This leaf closes the upper right compartment of an indoor delivery robot and swings 96° outward. Coordinates: x right and y forward from the drive axle's middle, z from the floor. The hinge axis is at x 202, y 145. Outside, the leaf continues the body: in plan a superellipse, exponent 4.5, about y −40, with half-width and front 229.5/259 at z 640, 225/236 at z 840 and 214/224 at z 900. Forward of y −40 the half-width shrinks by 1.2° of draft, which makes 3.4 at the side panel's edge.

It meets its twin at x 0, a sill at z 580, the head at z 926, a 170 × 50 sensor pod centred there, and the side panel's edge at y 123.5, sweeping to 148 at the top. A bonded rubber lip, 16 wide with a 7 × 1.2 foot, finishes the hinge edge. A self-adhesive brush, 3.5 × 3.5, on this leaf's meeting edge closes the gap to its twin, and a rib inside the side panel shades the gap behind the lip.

Along the 45° corner diagonal, two arms bear 24 outboard of the axis, with screws 50 and 70 toward the middle, at z 615 and 735. The lock's catch bears 37.4 inboard, screws at 173 and 187, z 594. The drive gives 2.5 N m at most; a UV-C lamp shines inside. 3,000 a year.

The leaf wraps a rounded corner, must match the skin around it and lives beside a UV-C lamp. That points to a moulding in ASA, painted outside. ASA stands sunlight better than ABS, but UV-C is harsher: the bare inner face will still yellow and chalk in time.

I draw it along the corner's 45° diagonal. Front and side then both slope away from the draw, and the arms' and catch's screws point the same way, so their bosses need no slides. The bosses are 7.35 mm across with 2.8 mm pilots for 3.5 mm tapping screws, and nothing breaks the outer face.

The wall is 3 mm, up to about 3.7 round the corner and 4 at the meeting edge. Three level ribs at z 640, 700 and 775 stiffen it; they are about 1.7 mm thick at the wall and 1.1 at the edge, to limit sink marks.

Gaps are 1.5 mm to the centre plane, 2 to the sill and 3 to head and pod. The brush starts 0.5 mm behind the skin, so a 3 mm meeting edge would seat only 2.5 of its 3.5 mm; that edge is thickened inward to 4 mm, which seats it all. The extra 1 mm fades out over 10 mm, since a square step would catch on the core along the 45° draw. The hard edge stops 20 mm from the side panel, which leaves the lip its 16 mm. A rebate inside takes the lip's foot, where 1.8 mm of wall remains.

The part in build123d (millimetres):

```python
"""Upper right door, in its hinge's frame: the origin is on the hinge axis at floor level, x points outward along the corner's 45° diagonal, y toward the robot's middle, z up."""

import math
from bisect import bisect
from functools import cache
from itertools import accumulate
from build123d import *

SIDES = (1, -1)  # right, left
FRONT = 1
FAR = 600  # beyond the robot's sides, front and back, but not its top
CUT = Mode.SUBTRACT
WALL = 3
DRAFT = 1.2
FULL = 4.5  # how nearly square the plan is; 2 would be an ellipse
SEAM_Y = -40  # the widest line, where rear shell and side panels meet
SEAM = 0.5
BODY = [(50, 221, -253, 254), (100, 226, -259, 261), (180, 229, -264, 265), (260, 229.5, -265, 265), (520, 229.5, -265, 264), (640, 229.5, -265, 259),
        (760, 229, -263, 248), (840, 225, -260, 236), (900, 214, -255, 224), (950, 205, -248, 212), (1000, 201, -240, 198), (1050, 199, -232, 184)]
BODY_STEP = 50
DOOR_EDGE_Y = 127.5
DOOR_KNEE_Z = 800
DOOR_TOP_Y = 152
DOOR_GAP = 3
SOFT_EDGE, SOFT_FOOT, SOFT_T = 16, 7, 1.2  # behind its hinge a leaf is a rubber lip, so no hard edge closes on the side panel's
LOWER_DOOR_Z = (240, 558)
UPPER_DOOR_Z = (582, 923)
POD_W = 170
POD_H = 50
POD_Y = 196
POD_Z = 926
BAR = 20
FRAME_Y = (80, -140)
MOUTH_Y = FRAME_Y[0] + BAR / 2
HINGE_X = 202
HINGE_Y = 145
DRIVE_Z = (532, 564)
DOOR_ARM_Z = ((290, 455), (615, 735))
DOOR_ARM_FACE = 24
DOOR_SCREWS = (50, 70)
LOCK_AT = ((77, 222), (24, 222))
CATCH_Z = 19
CATCH_REACH = 34
CATCH_SCREW = (7, 11)
PILE_W = 3.5  # the brush between two leaves
EDGE_WALL, EDGE_FADE = SEAM + PILE_W, 10  # the meeting edge seats the whole brush, and thins to WALL over so far


def both(*spots):
    """Each spot on the right side and on the left."""
    return [(s * x, *rest) for x, *rest in spots for s in SIDES]


def tan(degrees):
    return math.tan(math.radians(degrees))


def on(point, axis=(0, 0, 1), x=None):
    """A place whose z points along axis."""
    return Location(Plane(point, x_dir=x or ((0, 1, 0) if abs(axis[0]) > 0.9 else (1, 0, 0)), z_dir=axis))


def block(x, y, z):
    (x0, x1), (y0, y1), (z0, z1) = sorted(x), sorted(y), sorted(z)
    return Solid.make_box(x1 - x0, y1 - y0, z1 - z0, Plane((x0, y0, z0)))


def peg(point, axis, d, length, draft=0.0):
    """A boss or core pin, d across at point, that widens along axis by its draft."""
    plane = Plane(point, z_dir=axis)
    return Solid.make_cone(d / 2, d / 2 + length * tan(draft), length, plane) if draft else Solid.make_cylinder(d / 2, length, plane)


def pad(place, w, h, r, length, draft):
    """A rounded rectangle that widens along the place's z by its draft."""
    wires = []
    for z in (0, length):
        grow = z * tan(draft)
        with BuildSketch(Plane(place).offset(z)) as section:
            RectangleRounded(w + 2 * grow, h + 2 * grow, r + grow) if r else Rectangle(w + 2 * grow, h + 2 * grow)
        wires.append(section.sketch.wire())
    return Solid.make_loft(wires, ruled=True)


def hollowed(outside, *rooms):
    """A moulding: what the cavity forms, less what the core forms."""
    with BuildPart() as moulding:
        add(outside)
        for room in rooms:
            add(room, mode=CUT)
    return moulding.part


def arch(z, half, start, end, full=FULL, run=0, lean=DRAFT, steps=18):
    """Half a plan at height z: from (half, start) round (0, end) to (-half, start). Its sides run straight for run, and lean in."""
    way, deep, fine = math.copysign(1, end - start), abs(end - start) - run, []
    for k in range(401):
        t = k * math.pi / 400
        rise = run + deep * (math.sin(t) ** (2 / full) if 0 < k < 400 else 0)
        fine.append(Vector((half - tan(lean) * rise) * math.copysign(abs(math.cos(t)) ** (2 / full), math.cos(t)), start + way * rise, z))
    if run:
        fine = [Vector(half, start, z), *fine, Vector(-half, start, z)]
    far = [0, *accumulate((b - a).length for a, b in zip(fine, fine[1:]))]
    spots = [(bisect(far, s := far[-1] * k / steps) - 1, s) for k in range(1, steps)]
    points = [fine[0], *(fine[i] + (fine[i + 1] - fine[i]) * ((s - far[i]) / (far[i + 1] - far[i])) for i, s in spots), fine[-1]]
    ends = [Vector(-tan(lean), s * way, 0).normalized() * (far[-1] / steps) for s in SIDES]
    return Edge.make_spline(points, ends, parameters=list(range(steps + 1)), scale=False)


def shut(edge):
    return Wire([edge, Edge.make_line(edge @ 1, edge @ 0)])


def row_at(rows, z):
    """The row at any height, on a curve through the rows that never overshoots them."""
    rates = [[(v - u) / (b[0] - a[0]) for u, v in zip(a, b)] for a, b in zip(rows, rows[1:])]
    slopes = [rates[0], *([2 * p * q / (p + q) if p * q > 0 else 0 for p, q in zip(a, b)] for a, b in zip(rates, rates[1:])), rates[-1]]
    k = min(max(bisect([r[0] for r in rows], z) - 1, 0), len(rows) - 2)
    h = rows[k + 1][0] - rows[k][0]
    t = (z - rows[k][0]) / h
    return [(1 + 2 * t) * (1 - t) ** 2 * a + t * (1 - t) ** 2 * h * p + t * t * (3 - 2 * t) * b + t * t * (t - 1) * h * q
            for a, b, p, q in zip(rows[k], rows[k + 1], slopes[k], slopes[k + 1])]


def within(rows, wall):
    """Rows for the inside of a wall that is measured square to the slope."""
    near = [(rows[max(k - 1, 0)], rows[min(k + 1, len(rows) - 1)]) for k in range(len(rows))]
    return [(r[0], *(v - math.copysign(wall, v) * math.hypot(1, (q - p) / (b[0] - a[0])) for v, p, q in zip(r[1:], a[1:], b[1:]))) for r, (a, b) in zip(rows, near)]


def half_loft(rows, end, wall=0):
    """The front or rear half of a body; with wall, the room in it, which runs a little past the seam."""
    start = SEAM_Y + end * (SEAM / 2 - bool(wall))
    return Solid.make_loft([shut(arch(z, half, start, front if end == FRONT else rear)) for z, half, rear, front in within(rows, wall)], ruled=len(rows) == 2)


@cache
def body(end, wall=0, low=BODY[0][0], high=BODY[-1][0]):
    return half_loft([row_at(BODY, z) for z in range(low, high + 1, BODY_STEP)], end, wall)


def screw_boss(room, point, axis, screw, pilot=0.8, deep=18, draft=0.7):
    """A boss for a thread-forming screw or an insert, from point along axis to the wall, cored so deep, or to the wall's level."""
    length = min(d for p, _ in room.find_intersection_points(Axis(point, axis)) if (d := (p - Vector(point)).dot(Vector(axis))) > 0)
    return peg(point, axis, 2.1 * screw, length + 8, draft).cut(peg(point, axis, round(pilot * screw, 1), min(length, deep), -0.5))


def ahead_of_door_edge(gap):
    """All that lies ahead of the leaves' rear edge, which sweeps forward at the top."""
    y, top = DOOR_EDGE_Y - gap, (DOOR_TOP_Y - gap, UPPER_DOOR_Z[1] + DOOR_GAP)
    with BuildPart() as zone:
        with BuildSketch(Plane.YZ):
            with BuildLine():
                Polyline(top, (FAR, top[1]), (FAR, 0), (y, 0), (y, DOOR_KNEE_Z))
                TangentArc((y, DOOR_KNEE_Z), top, tangent=(0, 1))
            make_face()
        extrude(amount=FAR, both=True)
    return zone.part


def hinge_at(side, z=0):
    """A leaf's frame: on its hinge, with x square to the body's corner."""
    return Location((side * HINGE_X, HINGE_Y, z), (0, 0, 90 - side * 45))


def catch_at(side, level):
    """A catch's frame: on its bolt, with z away from the drive beam and x toward the leaf."""
    (x, y), out = LOCK_AT[level], 2 * level - 1
    return on((side * x, y, DRIVE_Z[level] + out * CATCH_Z), (0, 0, out), (side, 1, 0))


def catch_seats(side, level):
    """Where its two screws enter the leaf's bosses."""
    return [catch_at(side, level) * on((CATCH_REACH, y, z), (-1, 0, 0)) for y, z in both(CATCH_SCREW)]


def pod_room(gap):
    return pad(on((0, POD_Y - 20, POD_Z), (0, 1, 0)), POD_W + 2 * gap, POD_H + 2 * gap, POD_H / 2 + gap - 0.5, 100, 0)


DOOR_SPAN = ((200, 600), (550, 1000))


def leaf_tail(low, high):
    """All on the right side that lies behind the front edge of the lip's foot."""
    return block((150, FAR), (MOUTH_Y + 10, FAR / 2), (low, high)).cut(ahead_of_door_edge(-SOFT_EDGE - SOFT_FOOT))


def edge_wedge(low, high):
    """What thickens the wall at the meeting edge; it follows the skin, and fades out toward the corner so that the core draws."""
    extra, rows = EDGE_WALL - WALL, within([row_at(BODY, z) for z in range(low - BODY_STEP, high + 2 * BODY_STEP, BODY_STEP)], WALL)
    wedge = [(-EDGE_FADE, -2 * extra), (2 * EDGE_FADE, extra), (-EDGE_FADE, extra)]  # from the edge and the wall's inner face
    return Solid.make_loft([Wire.make_polygon([Vector(DOOR_GAP / 2 + x, front + y, z) for x, y in wedge]) for z, _, _, front in rows])


@cache
def door_sides(level):
    low, high = (LOWER_DOOR_Z, UPPER_DOOR_Z)[level]
    span, own = DOOR_SPAN[level], hinge_at(1).inverse()
    with BuildPart() as inside:
        add(own * body(FRONT, WALL, *span))
        add(own * edge_wedge(*span), mode=CUT)
        add([screw_boss(inside.part, (DOOR_ARM_FACE, y, z), (1, 0, 0), 3.5) for y in DOOR_SCREWS for z in DOOR_ARM_Z[level]], mode=CUT)
        add([screw_boss(inside.part, (own * seat).position, (1, 0, 0), 3.5, deep=26) for seat in catch_seats(1, level)], mode=CUT)
        for z in ((265, 370, 490), (640, 700, 775))[level]:  # ribs
            _, half, _, front = row_at(BODY, z)
            roots, tips = ([shut(arch(z + s * t / 2, half + out, SEAM_Y, front + ahead, full)) for s in SIDES] for t, out, ahead, full in ((2.4, 14, 6, FULL), (1.1, 1, -11, 3.4)))
            free = Solid.make_loft([roots[0], *tips, roots[1]], ruled=True)
            add(own * block((-20, FAR), (MOUTH_Y, FAR), (z - 1.15, z + 1.15)).cut(free), mode=CUT)
        add(own * (body(FRONT, WALL - SOFT_T, *span) & leaf_tail(low - 2, high + 2)))  # the rebate for the lip's foot
    with BuildPart() as beyond:
        add(block((-FAR / 2, FAR / 2), (-FAR / 2, FAR / 2), (0, 2 * FAR)))
        add(ahead_of_door_edge(-SOFT_EDGE) & block((DOOR_GAP / 2, FAR), (-FAR, FAR), (low, high)), mode=CUT)
        if level:
            add(pod_room(DOOR_GAP))
    return own * body(FRONT, 0, *span), inside.part, own * beyond.part


@cache
def make_upper_right_door():
    return hollowed(*door_sides(1))


result = make_upper_right_door()
```
